Under a robot vacuum's floor roller, a guard keeps rug edges and cables out and comes off by hand for cleaning. The roller is 42 mm across and 155 long, its axis 20 above the floor, and its blades have 4 mm wide notches, 13.3 mm from the axis, at 27 either side of the middle. The roller's housing is 164 long with its foot 6 above the floor and the foot's outer faces 23.6 from the axis; a bead runs along its front and rear, 24.7 from the axis and 18 to 19 up, and at the front only two 14 mm windows, 40 either side of the middle, lead to it. At the left end the roller's bearing cap sits in a slot about 10 wide that is open below, and only the guard keeps it there. A 1 mm rubber lip hangs 17 to 18 behind the axis, and the robot's bottom cover ends 38.5 ahead, its face 9 up; beside the guard, from 79.3 either side of the middle, its wings reach back to 27.5 ahead. Sills push with up to 22 N. Yearly need: 50,000.

People unclip this often, so it needs springy clips and no screws: an ABS moulding with four latches. Each is about 13.6 mm long to its barb, 1.4 to 1.5 thick, and bends 0.6 mm over the bead, a strain of about 0.7%. The barbs let go on 45° ramps. The front pair sits 40 mm from the middle, where the windows are, and the rear pair at 62, so the guard can't go on backwards.

The plate is 1.8 mm thick, with an opening 32.4 wide that clears the roller by about half a millimetre. Its left end closes the bearing cap's slot. Two ribs, 2 mm wide, cross it in the blades' notches and hold back rugs and cables.

In front a ramp rises at about 32° to a nose 9.8 mm above the floor. That is 0.8 higher than the bottom cover's face, so a sill sliding along the cover doesn't catch it. Behind, a ridge backs the rubber lip, and small runners lift the guard over edges. Windows under the barbs let the mould form them without slides.

The latches alone can't hold the guard against the 22 N push of a sill. Each front latch would take 11 N and, at about 8 N/mm, bend 1.4 mm; even if friction on the housing's foot bore half, that would be 0.7 mm. The plate would then rub the roller, and the rear barbs, which hold by 0.6 mm, would slip off the bead. So the plate has stops on its top, 3 mm high and 8 wide, which meet the housing's foot after 0.15 mm. Four stand 75 either side of the middle at front and rear. With these alone, a sill that bears only in the middle would bow the plate's front by about 0.5 mm, so two more stand at the front, in line with the ribs. With them it bows about 0.2 mm, which leaves about 0.2 mm to the roller, and the rear barbs still hold by about 0.4 mm.

CAD program (build123d, mm):

```python
"""Roller guard, where it sits in the robot: +x is the tail, -y the left, z = 0 the floor. The roller's axis is at x = -18, z = 20."""

from build123d import *

def both(*places):
    """Each place on the left and on the right."""
    return [(x, side * y) for x, y in places for side in SIDES]


SIDES = (-1, 1)  # left, right
THIN = 1.8
DRAFT = 1
SHUT_OFF = 3.5
R = 170
ROLLER = (-18, 20)
ROLLER_HALF = 77.5
TUNNEL_Y, TUNNEL_FOOT, GUARD_RIB, LATCHES, LATCH_W = 82, 6, 27, {-1: 40, 1: 62}, 12  # y of the front and the rear latches: the guard fits one way only
GUARD_NOSE, NOSE_Y = (-54.5, 9.8), 78.5  # the tip of the guard's ramp, above the bottom cover's face


def rect(x0, x1, y0, y1, r=0):
    with BuildSketch() as outline:
        with Locations(((x0 + x1) / 2, (y0 + y1) / 2)):
            RectangleRounded(abs(x1 - x0), abs(y1 - y0), r) if r else Rectangle(abs(x1 - x0), abs(y1 - y0))
    return outline.sketch


def rects(places, length, width, r=0):
    return Sketch([rect(x - length / 2, x + length / 2, y - width / 2, y + width / 2, r).face() for x, y in places])


def poly(*points, r=0):
    turn = sum(a[0] * b[1] - b[0] * a[1] for a, b in zip(points, points[1:] + points[:1]))
    with BuildSketch() as outline:
        Polygon(*(points if turn > 0 else points[::-1]), align=None)
        if r:
            fillet(outline.vertices(), r)
    return outline.sketch


def prisms(outline, z0, z1, angle=0, on=Plane.XY):
    """The outline from z0 to z1, drafted so that it narrows toward z1."""
    solids = []
    for face in outline.faces():
        solid = Solid.extrude(Pos(0, 0, z0) * face, (0, 0, z1 - z0))
        if angle:
            walls = [f for f in solid.faces() if abs(f.normal_at().Z) < 0.01]
            solid = solid.draft(walls, Plane(origin=(0, 0, z0), z_dir=(0, 0, z1 - z0)), angle)
        solids.append(on.location * solid)
    return solids


def pad(outline, z0, z1, angle=0, on=Plane.XY):
    add(prisms(outline, z0, z1, angle, on))


def pocket(outline, z0, z1, angle=0, on=Plane.XY):
    add(prisms(outline, z0, z1, angle, on), mode=Mode.SUBTRACT)


SIDE = Plane(origin=(0, 0, 0), x_dir=(1, 0, 0), z_dir=(0, -1, 0))  # outlines in (x, z); its own z is -y
BEAD_Z = 17
GUARD_Z = TUNNEL_FOOT - THIN
GUARD_RAMP = [(24.1, BEAD_Z + 2.65), (24.9, BEAD_Z + 1.85)]
GUARD_FRONT = (ROLLER[0] - 27.4, GUARD_Z)


def guard_latches(*profile):
    """The four latches; the profile is (distance from the roller's axis, z)."""
    across = lambda way: prisms(poly(*[(ROLLER[0] + way * u, z) for u, z in profile]), -R, R, on=SIDE)[0]
    return [across(way) & prisms(rects([at], 60, LATCH_W), TUNNEL_FOOT, 30, SHUT_OFF)[0] for way, y in LATCHES.items() for at in both((ROLLER[0], y))]


x, (nose_x, nose_z) = ROLLER[0], GUARD_NOSE
with BuildPart() as guard:
    pad(rect(x - 27.4, x + 27.4, -TUNNEL_Y, TUNNEL_Y, 3), GUARD_Z, TUNNEL_FOOT)
    pad(poly(GUARD_FRONT, GUARD_NOSE, (nose_x, nose_z + THIN), (GUARD_FRONT[0], TUNNEL_FOOT)), -NOSE_Y, NOSE_Y, on=SIDE)  # the ramp that rides up a sill
    for y0, y1 in ((-ROLLER_HALF, -GUARD_RIB - 1), (1 - GUARD_RIB, GUARD_RIB - 1), (GUARD_RIB + 1, ROLLER_HALF)):
        pocket(rect(x - 16.2, x + 16.2, y0, y1, 1), GUARD_Z, TUNNEL_FOOT)
    pad(poly((x + 18, GUARD_Z), (x + 18, 2), (x + 19, 2), (x + 22, GUARD_Z)), -ROLLER_HALF, ROLLER_HALF, on=SIDE)  # backs the rubber lip
    for _, y in both((0, GUARD_RIB), (0, ROLLER_HALF + 2)):  # runners that lift it over an edge
        pad(poly((x + 9, GUARD_Z), (x + 16.9, 2), (x + 16.9, GUARD_Z)), y - 1, y + 1, on=SIDE)
    pad(rects(both((x - 25.4, GUARD_RIB), (x - 25.4, 75), (x + 25.4, 75)), 3.3, 8), TUNNEL_FOOT, TUNNEL_FOOT + 3, DRAFT)  # stops that meet the housing's foot after 0.15, so that a sill can't push the guard off its latches
    for way, y in LATCHES.items():  # four latches that let go on 45 degree ramps, with windows under their barbs
        pocket(rects(both((x + way * 24.1, y)), 2, LATCH_W), GUARD_Z, TUNNEL_FOOT)
    add(guard_latches((25.1, TUNNEL_FOOT), (26.6, TUNNEL_FOOT), (26.2, BEAD_Z + 5.6), (25.2, BEAD_Z + 5.6), (24.1, BEAD_Z + 3.1), *GUARD_RAMP))

result = guard.part
```
